Two connecting rods in a mower's closed crank case each drive one knife from an eccentric of 7.5 mm throw. One end holds a sealed ball bearing, 42 mm outside and 7 mm wide, whose ring must sit tight. The other end, 48 mm away, holds a hardened 8 mm roller that reaches into the knife, which is 2 mm thick and lies flat beside the rod, 0.2 mm from its face. Round the crank's axis the case is a bore 84 mm across; towards the knife it continues as a pocket 40 mm wide that ends 66 mm from the axis. Between the knife's face and the gear or lid beside it are at least 7 mm for the rod. It pushes and pulls 1,080 times a minute, with 690 N at mid-stroke when the drive's slip coupling lets go, and more near the ends of the stroke. It runs in grease. The year's need is 120.

With 7 mm between knife and gear, a flat rod of 6 mm plate fits and leaves 1 mm for running clearance. It is laser-cut from S960QL; only the two holes need precision.

The outline is a 52 mm ring round the bearing and an 18 mm wide shank, blended with 10 mm radii. Both ends keep 5 mm of metal round their holes. At its farthest the small end reaches 48 + 7.5 + 9 = 64.5 mm from the crank's axis, inside the pocket's 66.

At the pin's hole 690 N gives 690 / (10 x 6) = 11.5 MPa of plain pull. The knife pulls beside the rod, though, 3 + 0.2 + 1 = 4.2 mm from the middle of the plate, and bends it: 690 x 4.2 / (10 x 6² / 6) = 48 MPa more, so 60 MPa in all. About 6° from the end of the stroke the force can be ten times higher, which makes about 600 MPa. S355 yields at 355 MPa, so a small end of it would bend when the knives jam there. The plate is therefore S960QL, which yields at 960 MPa, 1.6 times that stress, and can be laser-cut in the same 6 mm.

The bearing's seat is ground to 41.98 mm, a light press. The pin's hole is reamed to 7.97 mm, because rollers come at exactly 8 and the press has to come from the hole.

The model, in FreeCAD:

```python
"""Knife rod."""

import FreeCAD as App
import Part
from FreeCAD import Vector

B6806 = (30, 42, 7)
ROD_L = 48
ROD_T = 6  # plate S960QL: the knife pulls beside it and bends it
ROD_PIN = 8
ROD_SEAT = 41.98
ROD_PIN_SEAT = ROD_PIN - 0.03  # a bearing roller is sold at its nominal size, so the press comes from the reamer


def drill(shape, d, x, y):
    return shape.cut(Part.makeCylinder(d / 2, ROD_T + 2, Vector(x, y, -1)))


head = Part.makeCylinder((B6806[1] + 10) / 2, ROD_T)

r = (ROD_PIN + 10) / 2
outline = Part.Wire([
    Part.makePolygon([Vector(-ROD_L, -r, 0), Vector(0, -r, 0), Vector(0, r, 0), Vector(-ROD_L, r, 0)]),
    Part.Arc(Vector(-ROD_L, r, 0), Vector(-ROD_L - r, 0, 0), Vector(-ROD_L, -r, 0)).toShape(),
])
shank = Part.Face(outline).extrude(Vector(0, 0, ROD_T))

part = head.fuse(shank).removeSplitter()
corners = [e for e in part.Edges if e.BoundBox.ZLength > ROD_T / 2 and -ROD_L + 1 < e.CenterOfMass.x < 0]
part = part.makeFillet(10, corners)
part = drill(part, ROD_SEAT, 0, 0)
part = drill(part, ROD_PIN_SEAT, -ROD_L, 0)

result = part
Part.show(result)
```
